- One of two bars that carry the suction cups of a board gripper, two cups each. 6,000 a year.
- Positions count from the tool's axis: x along the bar, y across it.
- Cups at x = ±100, y = 102. Each hangs on a brass stem with a 19 mm hexagon under the bar; a G1/8 nipple (Ø9.73) comes down from an air elbow above.
- Support: two M5 screws at x = ±22, y = 96, with Ø15 spacers under the bar.
- A Ø6 air hose comes up at x = 0, y = 102, to a tee above the bar.
- Elbows and tube stand up to 30 mm above the surface that carries them and need cover on the outer side, where boards and racks can knock them.
- Load: 100 N up or down at either cup, swing included.
- The bar must not bend visibly, and should be light.
- The arm is collaborative: people work beside it.

Each cup hangs 78 mm beyond its nearest screw, so 100 N give 7.8 Nm. A flat strip 3.2 mm thick and 38 mm wide would sag 100 × 78³ / (3 × 69,000 × 102) = 2.2 mm. An upright leg along it cures that: an angle of 38.1 × 38.1 × 3.175 has a second moment some 300 times as great, and 7,800 / 1,180 gives a stress of 7 MPa, or about 8.5 since an angle also bends sideways. The sag that is left comes mostly from twist, as the cup hangs 21.4 mm inside the middle of the upright leg: 100 × 21.4² × 78 / (26,000 × 780) = 0.18 mm, too little to see.

The same leg covers the air fittings. It stands on the outer side, 35 mm above the level leg, and the elbows rise about 30.

Extruded angle in 6063-T6 is stock, so the work is a saw cut at 232 mm, five holes drilled in one jig and four corners rounded, then tumbling and anodising. The Ø10 holes pass the G1/8 nipples, which clamp the bar against the stems. The M5 holes are 5.5 mm, and the hose gets Ø12 so that it doesn't chafe. The cups' line lies 23 mm from the outer face, which keeps the elbows clear of the upright leg and the 19 mm hexagons within the level one.

The saw cuts leave the free corners of both legs square, and tumbling only takes off the burr. Beside people that is a hazard, so all four are rounded to 5 mm. The curves begin 11 mm beyond the cups' centres, so the upright leg still covers the elbows.

CAD program (build123d, mm):

```python
"""Gripper bar. x = 0 is its middle; y runs from its outer face toward the tool's axis, which lies at y = 125; z = 0 is its underside."""

from build123d import *

CLEARANCE = {2.5: 2.9, 3: 3.4, 4: 4.5, 5: 5.5, 6: 6.6, 8: 8.5}
CUP_X = 100
CUP_Y = 102
BAR_LENGTH, BAR_LEG, BAR_T, BAR_Y = 232, 38.1, 3.175, 125
BAR_SCREW_X = 22
BAR_SCREW_Y = 96
FEED_HOLE = 12
CORNER_R = 5  # people work beside the arm


def bar_holes():
    pairs = (BAR_SCREW_X, BAR_SCREW_Y, CLEARANCE[5]), (CUP_X, CUP_Y, 10)
    return [(0, BAR_Y - CUP_Y, FEED_HOLE), *((x * side, BAR_Y - y, d) for x, y, d in pairs for side in (1, -1))]


with BuildPart() as part:
    with BuildSketch(Plane.YZ):
        Rectangle(BAR_LEG, BAR_T, align=Align.MIN)
        Rectangle(BAR_T, BAR_LEG, align=Align.MIN)
    extrude(amount=BAR_LENGTH / 2, both=True)
    # the free corners of both legs, at both ends
    fillet(part.edges().filter_by(lambda e: abs(e.center().X) > BAR_LENGTH / 2 - 0.01 and max(e.center().Y, e.center().Z) > BAR_LEG - 0.01), CORNER_R)
    for x, y, d in bar_holes():
        with Locations((x, y)):
            Hole(d / 2)

result = part.part
```
